- Holds the flooded motor in the middle of a small underwater thruster's duct. Loads: 50 N of thrust, 0.6 N m peak. 300 a year.
- Datum: thruster axis; z runs with the flow.
- Bearing tube: knurled spigot 8.06 across and 8 long, below a 12 mm shoulder that stands at z = 0.
- Stator, 27 across, whose winding starts at z = 0; rotor, 35 across, at z = 1.5; propeller hub, 40 across, at z = 5.8.
- Duct: throat of 39 mm radius, to stay open. Outside it, every 90°, is a pocket 9.4 wide, out to radius 46.9 at z = 2.5 and 46.65 at z = 13, where it has a ledge. A radial 2.5 mm thread-forming screw enters each pocket at z = 7.
- Nose cone: 40 across, ends at z = -8; two 2.9 mm tapping screws at radius 15, square to the cable. On the cable's side its end has a notch 16.4 wide and 11.2 deep, for the splices.
- Shaft collar: 10 across, turns between z = -14 and z = -9.
- Cable: 6.3 mm, enters radially at z = -12. Its three cores are spliced to the winding here and cast in resin.

A hub, four arms and a cup for the splices in one piece would need a mould with several slides. Sintered PA12 makes them without tooling, and does not corrode.

Each arm is 4.5 mm thick and about 11 mm deep along the flow, with rounded edges, so it blocks little water. A quarter of the thrust on a 23 mm lever gives 12.5 × 23 = 288 N mm, or about 4 MPa at the hub. Each arm ends in a foot 9 mm wide that stands on the duct's ledge, with 0.1 mm of play outward, and takes the radial screw.

The hub is 40 mm across, in line with nose and propeller. Its rim runs to z = 5 and surrounds the end of the rotor with 0.7 mm of clearance. The hole for the bearing tube is reamed to 8 mm after printing, as a sintered hole is too rough for a press fit. It is printed at 7.6 mm, as a hole printed at the finished 8 mm would leave the reamer nothing to cut. Its lead is 8.8 mm wide at the mouth, so that 0.4 mm a side is left after reaming to guide the spigot in. The cup has 1.5 mm walls, 3 mm where the cable enters, and opens toward the winding, so that one pour covers jacket, splices and wire ends. Two bosses take the nose screws.

CAD program (CadQuery, mm):

```python
"""Stator base."""

import cadquery as cq

THROAT_R = 39
DUCT_OUTSIDE = [(47, 0), (49.5, 2.5), (49.2, 17), (47, 20), (46, 43.5)]
DUCT_SKIN = 2.6  # the nozzle is hollow and floods
HUB_R = 20
HUB_BORE_R = 18.2
NOSE_CABLE_Z = -12
NOSE_SCREW_R = 15
NOSE_BOSS_D = 5.8
BASE_Z, BASE_WEB = (-8, 5), (-8, -4)
ARM_T, ARM_FOOT, ARM_SCREW_Z = 4.5, (0.1, 9, 2, 13), 7  # the foot: its play in the duct, width, from and to
ARM_OUTLINE = [(HUB_R - 1, BASE_Z[0] + 1), (THROAT_R + 2, ARM_FOOT[2]), (THROAT_R + 2, 11), (34, 10), (HUB_R - 1, BASE_Z[1] - 1)]
SPINDLE_SHOULDER = (12, 1)
SPINDLE_SPIGOT_D, SPINDLE_PRINTED_D = 8, 7.6  # the hole for the bearing tube, as reamed and as printed
SPINDLE_LEAD = 0.4
CABLE_CUP = (6, 16, 11)
CUP_WALL = 1.5
SPLICE_WELL_R, JACKET_END_R, POTTING_Z = 17, 11.2, 0.5  # the resin covers the jacket, the splices and the ends of the winding
PILOT = {2.2: 1.7, 2.5: 2, 2.9: 2.3}  # holes for thread-forming screws
CABLE_D = 6.3

HOLLOW_OUTSIDE = (DUCT_OUTSIDE[1][0] - DUCT_SKIN, DUCT_OUTSIDE[1][1])
FOOT_R = (HOLLOW_OUTSIDE[0] - ARM_FOOT[0], HOLLOW_OUTSIDE[0] - 0.25 - ARM_FOOT[0])  # the feet follow the draft of the hollow
CUP_Z = BASE_Z[0] - CABLE_CUP[2]


def splice_well():
    """The room in the stator base's cup, open toward the winding."""
    start, width, _ = CABLE_CUP
    return (
        cq.Workplane()
        .box(HUB_R, width - 2 * CUP_WALL, BASE_WEB[1] + 1 - CUP_Z - CUP_WALL, centered=(False, True, False))
        .translate((start + CUP_WALL, 0, CUP_Z + CUP_WALL))
        .intersect(cq.Workplane().circle(SPLICE_WELL_R).extrude(-CUP_Z, both=True))
    )


def nose_bosses():
    """Two bosses that run out into the hub's wall."""
    height = POTTING_Z - BASE_WEB[1]
    floor = cq.Workplane(origin=(0, 0, BASE_WEB[1]))
    return (
        floor.polarArray(NOSE_SCREW_R + NOSE_BOSS_D / 2, 90, 360, 2)
        .slot2D(2 * NOSE_BOSS_D, NOSE_BOSS_D)
        .extrude(height)
        .intersect(floor.circle(HUB_R - 1).extrude(height))
    )


foot_r, (_, foot_w, foot_from, foot_to) = FOOT_R[0], ARM_FOOT
boss_r = SPINDLE_SHOULDER[0] / 2
cup_from, cup_w, cup_h = CABLE_CUP

foot = (
    cq.Workplane()
    .box(foot_r - THROAT_R, foot_w, foot_to - foot_from, centered=(False, True, False))
    .translate((THROAT_R + 0.4, 0, foot_from))
)
envelope = (
    cq.Workplane("XZ")
    .polyline([(0, BASE_Z[0]), (foot_r, BASE_Z[0]), (foot_r, foot_from), (FOOT_R[1], foot_to), (0, foot_to)])
    .close()
    .revolve(360, (0, 0, 0), (0, 1, 0))
)
arm = (
    cq.Workplane("XZ")
    .polyline(ARM_OUTLINE)
    .close()
    .extrude(ARM_T / 2, both=True)
    .edges()
    .filter(lambda e: e.Length() > 12 and abs(e.Center().y) > 1)
    .fillet(ARM_T / 2 - 0.5)
    .union(foot)
    .intersect(envelope)
    .copyWorkplane(cq.Workplane("YZ", origin=(foot_r, 0, ARM_SCREW_Z)))
    .hole(PILOT[2.5], 8.5)
)

base = (
    cq.Workplane("XZ")
    .moveTo(SPINDLE_PRINTED_D / 2, BASE_Z[0])
    .lineTo(HUB_R, BASE_Z[0])
    .lineTo(HUB_R, BASE_Z[1])
    .lineTo(HUB_BORE_R, BASE_Z[1])
    .lineTo(HUB_BORE_R, BASE_WEB[1] + 1)
    .tangentArcPoint((-1, -1))
    .lineTo(boss_r + 1, BASE_WEB[1])
    .tangentArcPoint((-1, 1))
    .lineTo(boss_r, 0)
    .lineTo(SPINDLE_SPIGOT_D / 2 + SPINDLE_LEAD, 0)
    .lineTo(SPINDLE_PRINTED_D / 2, (SPINDLE_PRINTED_D - SPINDLE_SPIGOT_D) / 2 - SPINDLE_LEAD)
    .close()
    .revolve(360, (0, 0, 0), (0, 1, 0))
)
for angle in (0, 90, 180, 270):
    base = base.union(arm.rotate((0, 0, 0), (0, 0, 1), angle))

# bosses for the nose cone's screws
base = (
    base.union(nose_bosses())
    .copyWorkplane(cq.Workplane(origin=(0, 0, BASE_Z[1])))
    .polarArray(NOSE_SCREW_R, 90, 360, 2)
    .hole(PILOT[2.9])
)

# the cup
cup = (
    cq.Workplane()
    .box(HUB_R, cup_w, cup_h, centered=(False, True, False))
    .translate((cup_from, 0, CUP_Z))
    .intersect(cq.Workplane().circle(HUB_R).extrude(-CUP_Z, both=True))
)
base = (
    base.union(cup)
    .cut(splice_well())
    .copyWorkplane(cq.Workplane("YZ", origin=(HUB_R, 0, NOSE_CABLE_Z)))
    .hole(CABLE_D + 0.2, HUB_R - JACKET_END_R)
)

result = base
```
